When the carriage of a gantry runs into its end stop, it pushes the top of the frame sideways with 8 kN. Design the diagonal that takes this push down to the base.

It runs between a horizontal sill and a vertical strut, both steel tubes 100 mm wide across the plane of the diagonal. Take the corner where the sill's top meets the strut's face as datum. The diagonal's centre line meets the strut 1,225 mm up and the sill 707 mm out, which makes 60 degrees to the floor. It is welded at both ends.

If the posts help with nothing, the diagonal sees 19 kN, as push or pull depending on the end that is hit. Indoor use, twelve a year.

A member that is pushed as well as pulled must not buckle, so a closed tube suits it better than a flat or a rod. It is S235 rectangular tube, 60 x 100 x 2 mm, with the 100 mm side across the plane so that its walls line up with sill and strut for welding.

The centre line is 1,414 mm long. Stress is 19,000 / 614 = 31 MPa, and the buckling load about its weaker axis is π² x 210,000 x 386,000 / 1,414² = 400 kN. The 2 mm wall is therefore ample.

Two saw cuts make the part. The lower one is 30 degrees from square and lies flat on the sill; the upper one is 60 degrees from square and lies against the strut. Neither end needs a gusset or a hole.

The model, in OpenSCAD:

```openscad
// Brace. The origin is where its centre line meets the sill's top, 707 out from the datum corner.
// z runs up the centre line to the strut, y across the plane of the diagonal.

$fn = 96;

BASE_H = 160;
BRACE_W = 60;
BRACE_D = 100;
BRACE_WALL = 2;
BRACE_ANGLE = 60;
BRACE_TOP = 1505;
SILL_TOP = BASE_H + BRACE_W;

BRACE_RISE = BRACE_TOP - BRACE_W / 2 / cos(BRACE_ANGLE) - SILL_TOP;
BRACE_L = BRACE_RISE / sin(BRACE_ANGLE);

module rounded_rect(w, h, r) {
    offset(r = r)
        square([w - 2 * r, h - 2 * r], center = true);
}

module box_tube(w, h, wall, length) {
    linear_extrude(height = length)
        difference() {
            rounded_rect(w, h, 2 * wall);
            rounded_rect(w - 2 * wall, h - 2 * wall, wall);
        }
}

// Side view between the sloping end cuts, wider than the tube
module end_cuts() {
    x = BRACE_W;
    foot = x * tan(90 - BRACE_ANGLE);
    head = x * tan(BRACE_ANGLE);
    rotate([90, 0, 0])
        linear_extrude(height = 2 * BRACE_D, center = true)
            polygon([
                [-x, foot],
                [x, -foot],
                [x, BRACE_L + head],
                [-x, BRACE_L - head]
            ]);
}

intersection() {
    translate([0, 0, -BRACE_D])
        box_tube(BRACE_W, BRACE_D, BRACE_WALL, BRACE_L + 2 * BRACE_D);
    end_cuts();
}
```
